A toy drone of 0.1 kg stands on two skids, and this is the one on its left; 100,000 are needed a year. It fixes without tools into a slot in the belly. With the floor as z = 0, x outward from the centreline and the nose toward -y, the slot is 2.8 mm wide about x = 16.6, runs from y = -1.7 to 7.7, has its mouth at z = 32, and opens into a wider room 6 mm further up. A rib 1 mm wide stands 0.9 mm proud of the slot's inner face at y = 4, so that the skid can't go in the wrong way round. Propeller tips pass outside x = 26 from about z = 25 upward, and the drone may come down on this skid alone at 1 m/s, which is 50 mJ.

Landing on one skid calls for a part that gives and springs back, so it is moulded in PP. The leg splays from x = 16.6 at the slot to a rail at x = 28, well under the blades. The rail is 83 mm long, against tipping forward or back.

The section is 2.6 mm across. Up to 18.8 mm from the floor its inner side is cored to a 1.3 mm web between 1.1 mm flanges, and windows take out more mass. The mould opens sideways, so windows and hollow need no slides.

The tab is a tongue between two barbed fingers, 1.2 mm thick and 6.2 mm long. Each bends 0.5 mm on its way in: 1.5 × 1.2 × 0.5 / 6.2² = 2.3 % strain, which PP takes. Shoulders 0.8 mm wide at each end of the tab carry the landing, so the barbs don't. A keyway 1.4 mm wide and 1 mm deep clears the rib.

CAD program (FreeCAD, mm):

```python
"""Skid left."""

import math
import FreeCAD as App
import Part
from FreeCAD import Vector

PLAY = 0.2  # between mouldings, a side
SKID_T, SKID_WEB, SKID_FLANGE, SKID_SOLID = 2.6, 1.3, 1.1, 18.8  # the leg is solid from that height up
SKID_FOOT_X, SKID_KNEE, SKID_ROOT_X, SKID_ROOT_Z = 28, (27.3, 9), 16.6, 32
SKID_FRONT = [(-20, 8.8), (-11, 10.6), (-5.5, 14.4), (-2.3, 20), (-1.6, 26), (-2.4, SKID_ROOT_Z)]
SKID_REAR = [(8.4, SKID_ROOT_Z), (9.9, 22.5), (12, 15.8), (15.5, 11), (22, 8.7)]
SKID_RAIL = [(36.8, 7.8), (42, 2.4), (39.8, 0)]  # its rear half
RAIL_WINDOWS = [[(32.6, 1.4), (39.4, 1.4), (35.2, 6.1), (28.8, 6.6)], [(20.4, 1.4), (28, 1.4), (24, 6.9), (16, 7.3)]]
RAIL_SLOT = [(12.3, 1.4), (14, 3.7), (12.3, 6)]
LEG_WINDOWS = [[(3.7, 29.5), (1.4, 20), (6.8, 20)], [(-7, 10), (0.2, 10), (2.6, 18.3), (0.6, 18.3)], [(2.7, 10), (9.6, 10), (6.8, 18.3), (4.8, 18.3)]]
SKID_SHOULDER, SOCKET_DEPTH = 0.8, 6  # the shoulders beside the tab take a landing
SOCKET_Y = (SKID_FRONT[-1][0] + SKID_SHOULDER, SKID_REAR[0][0] - SKID_SHOULDER)
FINGER, FINGER_GAP, BARB = 1.2, 0.9, 0.6
SKID_KEY = (4, 1, 0.9)  # y, width and depth of a rib in the socket, off the tab's middle: a skid goes in one way only


def both_sides(half):
    """A closed outline from its half at +x."""
    return [*half, *[(-x, y) for x, y in reversed(half)]]


def inset(outline, by):
    """The outline with every side moved inward."""
    sides = list(zip(outline, outline[1:] + outline[:1]))
    turn = math.copysign(1, sum(a[0] * b[1] - b[0] * a[1] for a, b in sides))
    normals = [Vector(a[1] - b[1], b[0] - a[0], 0).normalize() * turn for a, b in sides]
    moves = [(m + n) * (by / (1 + m.dot(n))) for m, n in zip(normals[-1:] + normals, normals)]
    return [(x + move.x, y + move.y) for (x, y), move in zip(outline, moves)]


def along(outline, y0, y1):
    """A front outline (x, z), drawn out along y."""
    points = [Vector(x, y0, z) for x, z in outline]
    return Part.Face(Part.makePolygon(points + points[:1])).extrude(Vector(0, y1 - y0, 0))


def across(outline, width):
    """A side outline (y, z), drawn out along x."""
    points = [Vector(0, y, z) for y, z in outline]
    return Part.Face(Part.makePolygon(points + points[:1])).extrude(Vector(width, 0, 0))


def cross_edges(solid, width):
    """The edges along x of a side outline drawn out to this width."""
    return [e for e in solid.Edges if abs(e.CenterOfMass.x - width / 2) < 0.01]


def skid_front(inner, outer):
    """The skid seen from ahead, between two offsets from its middle: the leg splays out from an upright tab to the rail."""
    line = [(SKID_FOOT_X, 0), SKID_KNEE, (SKID_ROOT_X, SKID_ROOT_Z), (SKID_ROOT_X, SKID_ROOT_Z + SOCKET_DEPTH + 3)]
    return [*[(x + outer, z) for x, z in line], *[(x + inner, z) for x, z in reversed(line)]]


def skid_outline(depth=0):
    """Leg and rail seen from the side, depth inside their edge."""
    points = [Vector(0, y, z) for y, z in inset([*SKID_FRONT, *SKID_REAR, *both_sides(SKID_RAIL)], depth)]
    front, rear, rail = points[:len(SKID_FRONT)], points[len(SKID_FRONT):-2 * len(SKID_RAIL)], points[-2 * len(SKID_RAIL):]
    front_curve, rear_curve = Part.BSplineCurve(), Part.BSplineCurve()
    front_curve.interpolate(front)
    rear_curve.interpolate(rear)
    edges = [front_curve.toShape(), Part.makeLine(front[-1], rear[0]), rear_curve.toShape()]
    edges += Part.makePolygon([rear[-1], *rail, front[0]]).Edges
    return Part.Face(Part.Wire(edges))


def make_skid_left():
    (front, rear), ledge, gap = SOCKET_Y, SKID_ROOT_Z + SOCKET_DEPTH + PLAY, FINGER + FINGER_GAP
    reach = SKID_FOOT_X + SKID_T

    # the inner side is a web between flanges
    hollow = skid_outline(SKID_FLANGE).extrude(Vector(reach, 0, 0))
    hollow = hollow.common(along(skid_front(-SKID_T, SKID_T / 2 - SKID_WEB), -50, 50))
    hollow = hollow.common(Part.makeBox(50, 100, SKID_SOLID, Vector(0, -50, 0)))

    skid = skid_outline().extrude(Vector(reach, 0, 0))
    skid = skid.makeFillet(1, [e for e in cross_edges(skid, reach) if abs(e.CenterOfMass.y) >= SKID_RAIL[0][0] - 1])
    for window in [both_sides(RAIL_SLOT), *RAIL_WINDOWS, *[[(-y, z) for y, z in reversed(rail)] for rail in RAIL_WINDOWS], *LEG_WINDOWS]:
        opening = across(window, reach)
        skid = skid.cut(opening.makeFillet(0.5, cross_edges(opening, reach)))

    # Tab: a tongue between two barbed fingers
    tab = [across([(front + gap, SKID_ROOT_Z), (rear - gap, SKID_ROOT_Z), (rear - gap, ledge), (rear - gap - 0.6, ledge + 1), (front + gap + 0.6, ledge + 1), (front + gap, ledge)], reach)]
    for y, way in ((front, -1), (rear, 1)):
        finger = [(y, SKID_ROOT_Z), (y, ledge), (y + way * BARB, ledge), (y + way * BARB, ledge + 0.4), (y - way * 0.2, ledge + 1.9), (y - way * FINGER, ledge + 1.9), (y - way * FINGER, SKID_ROOT_Z)]
        tab.append(across(finger, reach))
    skid = skid.multiFuse(tab).removeSplitter()
    skid = skid.common(along(skid_front(-SKID_T / 2, SKID_T / 2), -50, 50))
    skid = skid.cut(hollow)

    # Keyway in the tongue
    y, width, depth = SKID_KEY
    corner = Vector(SKID_ROOT_X - SKID_T, y - width / 2 - PLAY, SKID_ROOT_Z + 0.2)
    skid = skid.cut(Part.makeBox(SKID_T / 2 + depth + 0.1, width + 2 * PLAY, ledge + 2 - corner.z, corner))
    return skid.removeSplitter()


result = make_skid_left()
Part.show(result)
```
